A toy robot's left forearm is a barrel about 15 mm across, split into a front and a rear shell at y = 0. Please design the front shell. It must carry the elbow's pivot and half of the wrist's bearing.

Origin on the elbow's axis, which runs along y; x points away from the torso, z up.

- Upper arm: a tongue 4.4 thick and 5.2 wide, with a round end 6.6 across about a 3.8 hole, centred on y = 0. It stands between straight up and 60 degrees toward the torso, and the forearm must stop it at both ends.
- A 4 × 1.5 rubber ring in front of the tongue, squeezed to 1.2.
- Hand: it turns all round about z, below z = −11. Its spigot has a 5.4 neck, and a 7.4 flange from z = −9.6 to −8.3. A second such ring lies on the flange, also squeezed to 1.2.

Elbow friction reaches 80 N mm. 200,000 a year, white.

Split at the seam, every cavity opens along the mould's pull, so the shell is a plain injection moulding in white ABS with a wall of about 1.3 mm.

The pivot is a 3.6 mm boss that passes right through the tongue and ends flush with its rear face. A 1.35 mm pilot in it takes a 1.7 mm screw from the rear shell, so one screw closes the forearm at the point that carries the load. Round the boss's root a pad sits 1.2 mm from the tongue, which squeezes the ring by 0.3 mm. The slot is the path of a 5.2 mm bar over 60 degrees, and its ends are the stops.

Below, a 1.4 mm floor with a 5.6 mm opening holds the flange. A bulkhead 1.2 mm above the flange presses the second ring, and its edge is sloped to lead the ring in. Two 1.2 mm pins at the bulkhead's ends line up the shells.

The model, in FreeCAD:

```python
"""Left forearm front."""

import math
import FreeCAD as App
import Part
from FreeCAD import Vector

DRAFT = 1  # degrees, plastics
PLAY = 0.2  # in running fits
LEAD_IN = 0.3  # chamfer of pins and spigots, half of it on dowels
FOREARM_LENGTH = 11  # elbow to wrist
ELBOW_BENT = 60  # the elbow runs from straight to this
O_RING_D, O_RING_CORD, O_RING_SQUEEZE = 4, 1.5, 0.3  # NBR 70 Shore A, at elbows and wrists
O_RING_ROOM = O_RING_CORD - O_RING_SQUEEZE
SCREWS = {2: (3.8, 1.66, 1.6, 2.3, 4.2, 4.2), 1.7: (3.2, 1.41, 1.35, 1.9, 3.5, 3.8)}
TONGUE_WIDTH = 5.2
TONGUE_THICK = 4.4
ELBOW_PIN_D = 3.6
ELBOW_RING_WELL = 7.5
FOREARM = [(7.3, -10), (7.35, -7), (7.1, -3.5), (6.2, 0.5), (4.8, 3.7), (3.5, 6)]
FOREARM_WALL = 1.3
PLATE = [(-0.7, -3.2), (9, -3.2), (9, 2), (-2.5, 2)]  # x, z
PLATE_BEVEL = [(0, -3), (6.8, -3), (8.4, -1.6), (7.2, 0.4), (5.4, 1.8), (0, 1.8)]  # radius, z: slopes its upper and lower edge
PLATE_HEIGHT, PAD_HEIGHT = 0.4, 0.5
PAD = (8.4, -10.2, -4)  # width, bottom, top
RIVET = (0.8, -0.7, 1.3, 7)  # x, z, diameter, how far its top stands from the axis
MOUTH = [(-0.9, 6.1), (-6.6, -0.9)]  # x, z: the slope that frees the upper arm
CUFF_FLOOR, WRIST_NECK_D, WRIST_FLANGE = 1.4, 5.4, (7.4, 1.3)
BULKHEAD_THICK = 1.3
DOWEL_D = 1.2
DOWEL_LENGTH = 1.4
FOREARM_DOWEL = (5.2, -6.3)


def front(corners, y=0.0):
    """Points at y from x and z as seen from the front."""
    return [Vector(x, y, z) for x, z in corners]


def side(corners, x=0.0):
    """Points at x from y and z."""
    return [Vector(x, y, z) for y, z in corners]


def pin(start, way, d, length, draft=0.0, turn=0):
    """A round pin or hole from start along way, which narrows by the draft; turn moves its seam."""
    if not draft:
        return Part.makeCylinder(d / 2, length, start, way)
    tip = d / 2 - length * math.tan(math.radians(draft))
    cone = Part.makeCone(d / 2, tip, length, start, way)
    if turn:
        cone.rotate(start, way, turn)
    return cone


def led_in(peg, way, size=LEAD_IN):
    """The peg with a chamfer on the end that points along way."""
    circles = [e for e in peg.Edges if isinstance(e.Curve, Part.Circle)]
    return peg.makeChamfer(size, [max(circles, key=lambda e: e.CenterOfMass.dot(way))])


def outline(corners, radius=0.0):
    """A polygon with rounded corners."""
    if not radius:
        return Part.Face(Part.makePolygon(corners + corners[:1]))
    arcs = []
    for i, p in enumerate(corners):
        a = (corners[i - 1] - p).normalize()
        b = (corners[(i + 1) % len(corners)] - p).normalize()
        half = a.getAngle(b) / 2
        reach = radius / math.tan(half)
        middle = p + (a + b).normalize() * (radius / math.sin(half) - radius)
        arcs.append((p + a * reach, middle, p + b * reach))
    edges = []
    for i, arc in enumerate(arcs):
        edges.append(Part.LineSegment(arcs[i - 1][2], arc[0]).toShape())
        edges.append(Part.Arc(*arc).toShape())
    return Part.Face(Part.Wire(edges))


def spline(points):
    """A smooth edge through the points."""
    curve = Part.BSplineCurve()
    curve.interpolate(points)
    return curve.toShape()


def turned(face):
    """The face turned about the forearm's axis."""
    return face.revolve(Vector(0, 0, 0), Vector(0, 0, 1), 360)


def forearm_body(grow=0.0):
    """The forearm's turned form, moved out by grow; its ends are coned for draft."""
    points = side([(r + grow, z) for r, z in FOREARM])
    start, top = points[0], points[-1]
    end = Vector(0, start.y - 0.8, 0.15 - FOREARM_LENGTH)
    chord, radius = end - start, 0.85
    sagitta = radius - math.sqrt(radius ** 2 - (chord.Length / 2) ** 2)
    middle = (start + end) * 0.5 + Vector(0, -chord.z, chord.y).normalize() * sagitta
    ends = Part.makePolygon([top, Vector(0, 0, top.z + 0.1), Vector(0, 0, -FOREARM_LENGTH), end])
    return turned(Part.Face(Part.Wire([spline(points)] + ends.Edges + [Part.Arc(end, middle, start).toShape()])))


def mouth_slope(sink=0.0):
    """What the slope at the forearm's mouth takes away; it leans both ways from the seam, for draft."""
    a, b = front(MOUTH)
    way = (b - a).normalize()
    across = Vector(0, -1, 0)
    up = way.cross(across)
    corners = [(0, -sink), (9, -sink - 0.3), (9, 6), (-9, 6), (-9, -sink - 0.3)]
    face = outline([a - way * 4 + across * u + up * v for u, v in corners])
    return face.extrude(way * ((b - a).Length + 8))


def forearm_skin():
    """The left forearm with its elbow plate and inner pad."""
    width, bottom, top = PAD
    bevel = turned(outline(side(PLATE_BEVEL)))
    plate = outline(front(PLATE, 10), 0.5).extrude(Vector(0, -20, 0))
    plate = plate.common(forearm_body(PLATE_HEIGHT).common(bevel))
    pad = outline(side([(-width / 2, bottom + 0.1), (width / 2, bottom + 0.1), (width / 2, top), (-width / 2, top)]), 0.6)
    pad = pad.extrude(Vector(-10, 0, 0)).common(forearm_body(PAD_HEIGHT))
    skin = forearm_body().fuse(plate).removeSplitter()
    skin = skin.fuse(pad).removeSplitter()
    return skin.cut(mouth_slope())


def swept(half, low, high, reach):
    """What a bar of that half width covers as it swings about the origin from one angle to the other."""
    at = lambda r, a: Vector(r * math.cos(math.radians(a)), 0, r * math.sin(math.radians(a)))
    return outline([Vector(0, 0, 0), at(half, low - 90), at(half, low - 90) + at(reach, low), at(1.5 * reach, (low + high) / 2), at(half, high + 90) + at(reach, high), at(half, high + 90)])


def elbow_slot():
    """The tongue's way in the front shell; its ends are the elbow's stops."""
    return swept(TONGUE_WIDTH / 2, 90, 90 + ELBOW_BENT, 9).extrude(Vector(0, -TONGUE_THICK / 2 - PLAY, 0))


FOREARM_DOWELS = [Vector(s * FOREARM_DOWEL[0], 0, FOREARM_DOWEL[1]) for s in (1, -1)]
ELBOW_CHEEK = TONGUE_THICK / 2  # the O-ring in front of the tongue presses it on the rear shell's pad
FLANGE_TOP = CUFF_FLOOR + WRIST_FLANGE[1]  # the O-ring on top of it presses it on the cuff's floor


def forearm_shell():
    """What the left forearm's two shells share, as the front one; origin at the elbow."""
    out, floor = Vector(0, -1, 0), CUFF_FLOOR - FOREARM_LENGTH
    wall = [(r - FOREARM_WALL, z) for r, z in FOREARM[1:-1]]
    foot, top = (wall[0][0] - 0.05, floor + 0.1), (FOREARM[-1][0] - 0.8, FOREARM[-1][1] - FOREARM_WALL + 0.2)
    ends = Part.makePolygon(side([top, (0, top[1] + 0.1), (0, floor - 0.1), foot]))
    room = turned(Part.Face(Part.Wire([spline(side([foot] + wall + [top]))] + ends.Edges)))
    room = room.cut(mouth_slope(FOREARM_WALL - 0.2))
    for p in FOREARM_DOWELS:
        room = room.cut(pin(p - out, out, 3.2, 8, -DRAFT, turn=90))
    # bulkhead, with a lead-in for the O-ring
    low, lean = FLANGE_TOP + O_RING_ROOM - FOREARM_LENGTH, 8 * math.tan(math.radians(DRAFT))
    bulkhead = outline(side([(0.5, low + 2 * LEAD_IN), (0.5, low + BULKHEAD_THICK), (-8, low + BULKHEAD_THICK + lean), (-8, low - lean), (-0.5, low)], -8))
    room = room.cut(bulkhead.extrude(Vector(16, 0, 0)))

    shell = forearm_skin().cut(room)
    shell = shell.cut(pin(Vector(0, 0, floor + 1), Vector(0, 0, -1), WRIST_NECK_D + PLAY, 4))
    shell = shell.common(Part.makeBox(20, 10, 20, Vector(-10, -10, -12)))
    return shell.cut(elbow_slot()).removeSplitter()


def elbow_pad(y, d):
    """A round pad from y out to the wall of the front (y < 0) or the rear shell."""
    return pin(Vector(0, y, 0), Vector(0, y, 0), d, 5, -DRAFT).common(forearm_body(-FOREARM_WALL / 2))


def forearm_front():
    x, z, d, top = RIVET
    back, seat = Vector(0, 1, 0), ELBOW_CHEEK + O_RING_ROOM
    shell = forearm_shell()
    shell = shell.fuse(pin(Vector(x, -top, z), back, d - 0.4, 0.8, -30, turn=180)).removeSplitter()
    shell = shell.fuse(elbow_pad(-seat, O_RING_D + 2 * O_RING_CORD - 0.4)).removeSplitter()
    shell = shell.cut(pin(back * -seat, back, ELBOW_RING_WELL, O_RING_CORD, -DRAFT, turn=180))
    shell = shell.fuse(led_in(pin(back * -seat, back, ELBOW_PIN_D, seat + ELBOW_CHEEK, 0.5), back)).removeSplitter()
    for p in FOREARM_DOWELS:
        shell = shell.fuse(led_in(pin(p, back, DOWEL_D, DOWEL_LENGTH), back, LEAD_IN / 2))
    shell = shell.cut(pin(back * ELBOW_CHEEK, back * -1, SCREWS[1.7][2], 2 * ELBOW_CHEEK + 2.6))
    return shell.removeSplitter()


result = forearm_front()
Part.show(result)
```
